- Job: lower half of the case of a small telemetry radio, taped to a flat plate on a quadcopter.
- Datum: board's underside, z = 0, at the case's centre, in mm. The lid meets the tray at this height; it is 47 × 23 outside with 1.8 walls, and has a rebate inside its rim, 0.85 wide and 0.95 high, for a lip on the tray.
- Board: 42.8 × 18.8 × 1.6, with 2 mm holes at (-15, 5.2) and (17, -5.2). The lid's pillars press on it there, bored for 1.7 mm screws with heads 3.3 across and 1.4 high. Soldered parts hang below the board.
- Antenna jack at the -x end: axis at y = -4.3, z = 2.0; square flange 6.35 wide, from x = -23.1 to -21.4. Tightening the antenna must not twist the board's solder joints.
- A flat lead leaves at the +x end, y = 1 to 5; a lamp shows on the +y side at x = 9. Both lie above z = 0.
- Vibration, dust, dry air.
- 2,000 a year are needed.

The jack's torque shapes this tray. A square notch in the end wall has its flat floor 0.05 mm below the flange, so the wall stops the twist when the antenna is tightened. But across an empty gap the flange can turn 0.9° before its corner meets that floor (0.05 / 3.175 = 0.016 rad), and until then the solder takes the twist. So the flange is bedded in thick epoxy on all four sides, in this notch and in the lid's above it, and both walls take the torque from the start. The epoxy is kept off the jack's thread. The lid is screwed down before it sets, and the antenna goes on only once it has cured. It also bonds the lid to the tray at the jack, so a faulty radio is replaced whole.

It is moulded in ABS with 1.8 mm walls and 1° of draft, and is 4 mm deep, which leaves 2.2 mm under the board for parts. Two bosses of 7 mm rise to z = 0 and carry the board under the lid's pillars. The screws enter from below through wells of 3.8 mm onto seats 1.8 mm thick. Their heads end 0.8 mm inside the floor, so the tape lies flat.

A lip 0.7 mm thick and 0.8 mm high runs round the rim. It locates the lid, and it keeps the board in place with 0.3 mm to spare at each edge. It is cut away for the jack, the lead and the lamp. The notches' edges lean 4° for a clean shut-off in the mould.

The model, in FreeCAD:

```python
"""Radio tray."""

import math

import FreeCAD as App
import Part
from FreeCAD import Vector

WALL, DRAFT, LIP_T, LIP_H, BOARD_T = 1.8, 1, 0.7, 0.8, 1.6
SHUT_OFF = 4  # the edges of notches lean, so that core and cavity shut without rubbing
BOSS_D, SCREW_WELL_D, SCREW_SEAT, SCREW_CLEAR = 7, 3.8, 1.8, 2
RADIO_L, RADIO_W, RADIO_LOW = 47, 23, 4
RADIO_SCREWS = [(-15, 5.2), (17, -5.2)]
RADIO_LAMP = (9, 7.8)
SMA_D = 6.35
SMA_Y = -4.3
SMA_Z = BOARD_T + 0.4
SMA_NOTCH = SMA_D / 2 + 0.05  # once the jack's square flange is bedded in epoxy, the case's wall takes the torque on it
UP = Vector(0, 0, 1)
DOWN = Vector(0, 0, -1)


def notch(x0, x1, y0, y1, z0, z1):
    """An opening across the parting, as the tray has it: it holds that box, and widens toward the rim."""
    lean, sections = math.tan(math.radians(SHUT_OFF)), []
    for depth in (-LIP_H, -z0):
        wider = lean * (max(-z0, z1) - depth)
        corners = [
            Vector(x0 - wider, y0 - wider, -depth),
            Vector(x1 + wider, y0 - wider, -depth),
            Vector(x1 + wider, y1 + wider, -depth),
            Vector(x0 - wider, y1 + wider, -depth),
        ]
        sections.append(Part.makePolygon(corners + corners[:1]))
    return Part.makeLoft(sections, True, True)


def lamp_window(x, y):
    """An opening in the +y wall beside a lamp"""
    return notch(x - 1.5, x + 1.5, y, y + 7, 0, BOARD_T + 2.2)


def outline(inset, z=0):
    r = max(2 - inset, 0.9)
    x, y = RADIO_L / 2 - inset - r, RADIO_W / 2 - inset - r
    centres = [(x, y), (-x, y), (-x, -y), (x, -y)]
    arcs = [Part.makeCircle(r, Vector(cx, cy, z), UP, 90 * i, 90 * i + 90) for i, (cx, cy) in enumerate(centres)]
    edges = []
    for arc, following in zip(arcs, arcs[1:] + arcs[:1]):
        edges += [arc, Part.makeLine(arc.Vertexes[-1].Point, following.Vertexes[0].Point)]
    return Part.Wire(edges)


def body(inset):
    """The body of the drafted tray, below the parting, less an inset."""
    high = RADIO_LOW - inset
    half = Part.makeLoft([outline(inset), outline(inset + high * math.tan(math.radians(DRAFT)), -high)], True, True)
    floor_edges = [e for e in half.Edges if e.CenterOfMass.z < 0.01 - high]
    return half.makeFillet(max(1.2 - inset, 0.5), floor_edges)


notches = [
    notch(-RADIO_L / 2 - 1, -21, SMA_Y - SMA_NOTCH, SMA_Y + SMA_NOTCH, SMA_Z - SMA_NOTCH, SMA_Z + SMA_NOTCH),
    notch(21, RADIO_L / 2 + 1, 1, 5, 0, 3.6),
    lamp_window(*RADIO_LAMP),
]
screw_wells = [Part.makeCone(SCREW_WELL_D / 2, SCREW_WELL_D / 2 + 0.12, 7, Vector(x, y, -SCREW_SEAT), DOWN) for x, y in RADIO_SCREWS]
screw_holes = [Part.makeCylinder(SCREW_CLEAR / 2, SCREW_SEAT, Vector(x, y, 0), DOWN) for x, y in RADIO_SCREWS]

far = 10
r = BOSS_D / 2
boss_room = body(WALL / 2)
bosses = [
    Part.makeCone(r, r + far * math.tan(math.radians(DRAFT)), far, Vector(x, y, 0), DOWN).common(boss_room)
    for x, y in RADIO_SCREWS
]

lip = Part.Face(outline(WALL - LIP_T)).extrude(Vector(0, 0, LIP_H))
lip = lip.cut(Part.Face(outline(WALL)).extrude(Vector(0, 0, LIP_H)))

half = body(0).cut(body(WALL))
for extra in bosses + [lip]:
    half = half.fuse(extra).removeSplitter()
for opening in screw_wells + screw_holes + notches:
    half = half.cut(opening)

result = half.removeSplitter()
Part.show(result)
```
